Under a robot's lifting frame hangs a gearmotor, whose cables cross to the fixed chassis. They need a holding point on the lift and a guard in front.

Datum: the gearbox's output axis, its front face and its underside.
- The front face has two M4 threads: one 20 mm left of the axis and 22 mm up, one on the axis and 44 mm up.
- The frame above begins 66 mm up and ends 2 mm behind the front face.
- A screw head 10 mm across stands on the front face, 23 mm right of the axis and 24 mm up.
- As the lift sinks, the front face passes the end of a fixed battery strap, 6 mm in front of it and up to 20 mm to each side of the axis.
- With the lift raised, the top of the robot's fixed cover is 20 mm above the underside. The cover guards all that runs lower.
- Two motor cables arrive under the gearbox, heading left, and must be tied about 70 mm left of the axis. A 3 mm switch lead passes there too, behind the guard; it comes down from 58 mm above the underside.
- Beyond that point the cables hang in free loops and follow a 60 mm stroke, about 100 times a shift. No pull may reach the motor's outlets.
- Provide one spare cable entry, 10 mm, further left and closed for now.
- 1,000 a year.

The motor cables run below the gearbox, more than 20 mm under the top of the robot's cover, which guards them. The switch lead starts above the cover, so the guard must stand in front of that lead. The holding point must lie just above the motor cables, so one sheet with a single bend gives both. It is 2 mm DC01, laser cut, bent and zinc plated. Cable weight and drag are small, and two M4 button head screws on the gearbox hold it. Their heads are 2.2 mm high and pass the battery strap with 6 - 2 - 2.2 = 1.8 mm to spare; 4 mm cap heads would touch it.

The upright wall lies flat on the gearbox's front face. Its lower edge slopes up to the right, 2 mm clear of the screw head there. Most of it reaches 63 mm above the underside, 3 mm short of the frame. The foot is 60 mm wide, from 40 to 100 mm left of the axis, and runs back beside the gearbox. Three 4 mm holes in it, 70 mm left of the axis, take the ties for the motor cables, so the moving loops pull on the foot and not on the motor. The switch lead's mount sticks to the wall's back.

A round lobe, 30 mm across and 131 mm left of the axis, has the 10 mm spare entry, closed by a snap-in plug for 2 mm sheet. The wall also has a narrow slit, an 8 mm hole and a small upright tab, which passes in front of the frame.

The model, in FreeCAD:

```python
"""Cable bracket. The gearbox's output axis is at x = 0, y = -180, its front face at y = -222 and its underside at z = 178; left is -x."""

import math

import FreeCAD as App
import Part
from FreeCAD import Vector

CLEAR = {3: 3.4, 4: 4.5, 5: 5.5, 6: 6.6, 8: 9, 12: 13.5}
PORT_D = 10
CABLE_BRACKET, CABLE_BRACKET_SCREWS = [(-223, 264), (-223, 179), (-172, 179)], [(-20, 200), (0, 222)]
LOBE_AT = (-131, 210)
LOBE_D = 30
SHEET_T = 2


def prism(wire, direction):
    return Part.Face(wire).extrude(direction)


def holes(d, at):
    """Drills through the upright leg, at (x, z)."""
    return [Part.makeCylinder(d / 2, 10, Vector(x, -220, z), Vector(0, -1, 0)) for x, z in at]


def outline(points, y):
    return Part.makePolygon([Vector(x, y, z) for x, z in points + points[:1]])


def oblong(width, height, at, y):
    """A slot of that overall size, upright or level, centred at (x, z)."""
    r = min(width, height) / 2
    centre = Vector(at[0], y, at[1])
    along = Vector(1, 0, 0) if width > height else Vector(0, 0, 1)
    side = along.cross(Vector(0, 1, 0)) * r
    reach = along * (max(width, height) / 2 - r)
    a, b = centre - reach, centre + reach
    return Part.Wire([
        Part.LineSegment(a + side, b + side).toShape(),
        Part.Arc(b + side, b + along * r, b - side).toShape(),
        Part.LineSegment(b - side, a - side).toShape(),
        Part.Arc(a - side, a - along * r, a + side).toShape(),
    ])


def folded(path, thickness, radius, x):
    """The section of a sheet whose middle follows the path, with a square bend of that inside radius."""
    (y, top), (_, z), (back, _) = path
    t = thickness / 2
    outer = radius + thickness
    cy, cz = y + t + radius, z + t + radius  # centre of the bend
    c45 = math.cos(math.radians(45))

    def p(py, pz):
        return Vector(x, py, pz)

    return Part.Wire([
        Part.LineSegment(p(y - t, top), p(y - t, cz)).toShape(),
        Part.Arc(p(y - t, cz), p(cy - outer * c45, cz - outer * c45), p(cy, z - t)).toShape(),
        Part.LineSegment(p(cy, z - t), p(back, z - t)).toShape(),
        Part.LineSegment(p(back, z - t), p(back, z + t)).toShape(),
        Part.LineSegment(p(back, z + t), p(cy, z + t)).toShape(),
        Part.Arc(p(cy, z + t), p(cy - radius * c45, cz - radius * c45), p(y + t, cz)).toShape(),
        Part.LineSegment(p(y + t, cz), p(y + t, top)).toShape(),
        Part.LineSegment(p(y + t, top), p(y - t, top)).toShape(),
    ])


def make_cable_bracket():
    """Shields the switch lead, and holds the motor cables where they leave the lift."""
    y, top = CABLE_BRACKET[0]
    piece = prism(folded(CABLE_BRACKET, SHEET_T, SHEET_T, -146), Vector(77 + 146, 0, 0))
    piece = piece.common(prism(
        outline([(-100, 170), (-40, 170), (-40, 188), (4, 188), (38, 235), (77, 235), (77, 243), (56, 243), (56, top), (44, top), (44, 241), (-146, 241), (-146, 230), (-100, 230)], -160),
        Vector(0, -70, 0)))
    lobe = prism(oblong(LOBE_D, LOBE_D + 14, (LOBE_AT[0], LOBE_AT[1] + 7), y + SHEET_T / 2), Vector(0, -SHEET_T, 0))
    piece = piece.fuse(lobe).removeSplitter()

    cuts = holes(PORT_D, [LOBE_AT])
    cuts.append(prism(oblong(65, 3, (-58, 233), -220), Vector(0, -10, 0)))
    cuts += holes(CLEAR[4], CABLE_BRACKET_SCREWS)
    cuts += holes(8, [(-49, 202)])
    cuts += [Part.makeCylinder(4 / 2, 11, Vector(-70, hole_y, 170)) for hole_y in (-208, -192, -178)]
    return piece.cut(cuts).removeSplitter()


result = make_cable_bracket()
Part.show(result)
```
